- Turns with the knob of a cabinet door and catches behind a fixed keeper. A quarter turn upward frees the door.
- Datum: the knob's axis and the shoulder at the rear end of its 10 mm spindle.
- Spindle: behind the shoulder stands a square of 8 x 8 mm, 2.9 mm long. An M5 screw with a 16 mm washer goes into its end.
- Latch housing: its flat end, a ring from 10.1 to 22 mm across, lies level with the shoulder. The knob's springs pull the part against it with up to 28 N.
- Keeper: a strap 24 mm high that starts 20 mm to the right of the axis and bends backward at 38 mm. Its rear face lies 0.6 mm in front of the shoulder.
- The door frame is 18 mm behind the shoulder.
- Turning the knob takes up to 250 N mm.
- Dry indoor air; 200 a year.

The cam has to reach behind a strap that starts 20 mm from the axis, and come clear of it after 90°. The housing's end and the strap's rear face lie only 0.6 mm apart in depth, with free room behind both, so a flat piece does it. I laser it from 3 mm DC01, which needs no tool at 200 a year.

- **Reach:** the tip is 34 mm from the axis. It overlaps the strap by 14 mm and ends 4 mm before the bend.
- **Width:** 20 mm. Turned upward, its side is 10 mm from the axis and 10 mm clear of the strap.
- **Thickness:** 3 mm stands 0.1 mm proud of the 2.9 mm square, so the washer clamps the cam and not the spindle's end. Cold-rolled sheet of 3 mm may come about 0.15 mm thin, which would leave the cam loose, so the sheet is measured before cutting and has to be at least 2.95 mm thick.
- **Hole:** 8.2 mm square, for an easy fit on the 8 mm drive. At least 4.6 mm of steel remains round it.

The cam is tumbled to take off the cut edges' burrs, then zinc plated. Paint would rub off where it turns on the housing.

The model, in build123d:

```python
"""Latch cam."""

from build123d import *

SUB = Mode.SUBTRACT


def block(x0, x1, y0, y1, z0, z1, r=0, axis=Axis.Z, mode=Mode.ADD):
    solid = Solid.make_box(x1 - x0, y1 - y0, z1 - z0, Plane((x0, y0, z0)))
    add(solid.fillet(r, solid.edges().filter_by(axis)) if r else solid, mode=mode)


def pocket(*sizes):
    block(*sizes, mode=SUB)


def outline(*corners):
    """A face from corners (u, v) or (u, v, radius)."""
    with BuildSketch() as sketch:
        Polygon(*[c[:2] for c in corners], align=None)
        for u, v, r in (c for c in corners if len(c) == 3):
            fillet(sketch.vertices().sort_by_distance((u, v, 0))[0], r)
    return sketch.face()


def prism(plane, face, length, mode=Mode.ADD):
    extrude(plane * face, length, dir=plane.z_dir, mode=mode)


def level(z):
    return Plane.XY.offset(z)


with BuildPart() as cam:
    prism(level(-3), outline((-10, -10, 9), (34, -10, 6), (34, 10, 6), (-10, 10, 9)), 3)
    pocket(-4.1, 4.1, -4.1, 4.1, -3, 0)

result = cam.part
```
